The front wheel of our floor sweeper needs a mount, in two identical halves, one each side of the wheel.

Datum: x forward from the drive axle, z up from the floor. The wheel is 90 mm in diameter with its axle at x = 187, z = 45. An M8 bolt clamps its inner sleeve, which is 36 mm long, between the halves. Above lies a 2 mm steel base plate, z = 100 to 102, which may be slotted. Its back edge is bent up at x = 181, so its underside is flat only from x = 185. Over that runs a 25 mm square steel tube across the frame, from x = 213 to 238, underside at z = 161. It is the stiff member. Another part stands right in front, so end at x = 238.

Braking puts 270 N upwards on the wheel. For door sills, which are 10 mm high, take three times that, with 0.8 times as much pushing backwards at the same time. The wheel rolls sideways freely. Quantity: 1,000 a year.

The base plate is only 2 mm thick and would flex under the wheel, so the load should go on to the tube. Each plate therefore passes up through a slot in the base and is welded under the tube as well as to the base.

The neck is 25 mm wide, like the tube. Three times 270 N is 810 N, or 405 N a plate, 38.5 mm behind the neck's middle. A sill's edge meets the wheel 28 mm ahead of the axle and 35 mm below it, so a further 0.8 × 405 = 324 N pushes back, 55 mm below the base. If the base holds the plate only endways, the neck sees (405 × 38.5 + 324 × 55) / 260 = 129 MPa in bending and 6 in compression. In 2.5 mm mild steel that leaves a margin of 1.7.

Below the base the plate widens backward to reach the axle, and its shoulder stops against the base's underside, which sets the height. The axle hole is 8.4 mm. The lower edge is at z = 33, well over a sill. It is flat, so laser cutting finishes it.

The model, in CadQuery:

```python
"""Fork plate. It passes up through the base plate, and hands the front wheel's load to the cross tube."""

import cadquery as cq

GAUGE = 2.5
CLEAR = {3: 3.4, 4: 4.5, 5: 5.5, 6: 6.6, 8: 8.4}  # clearance holes
BAR = 25
BAR_Z = 161
TUBE_X = 238  # the front of the cross tube
BASE_X = 181
BASE_Z = 100
OMNI_X = 187
OMNI_R = 45

back = TUBE_X - BAR
plate = (
    cq.Workplane("XZ")
    .polyline([
        (back, BAR_Z),
        (back, BASE_Z),
        (BASE_X + 5, BASE_Z),
        (OMNI_X - 19, OMNI_R - 12),
        (OMNI_X + 10, OMNI_R - 12),
        (TUBE_X, 80),
        (TUBE_X, BAR_Z),
    ])
    .close()
    .moveTo(OMNI_X, OMNI_R)
    .circle(CLEAR[8] / 2)
    .extrude(GAUGE / 2, both=True)
)
plate = plate.edges("|Y").edges("<Z").fillet(12)
plate = plate.edges("|Y").edges(">X").edges("<Z").fillet(10)

result = plate
```
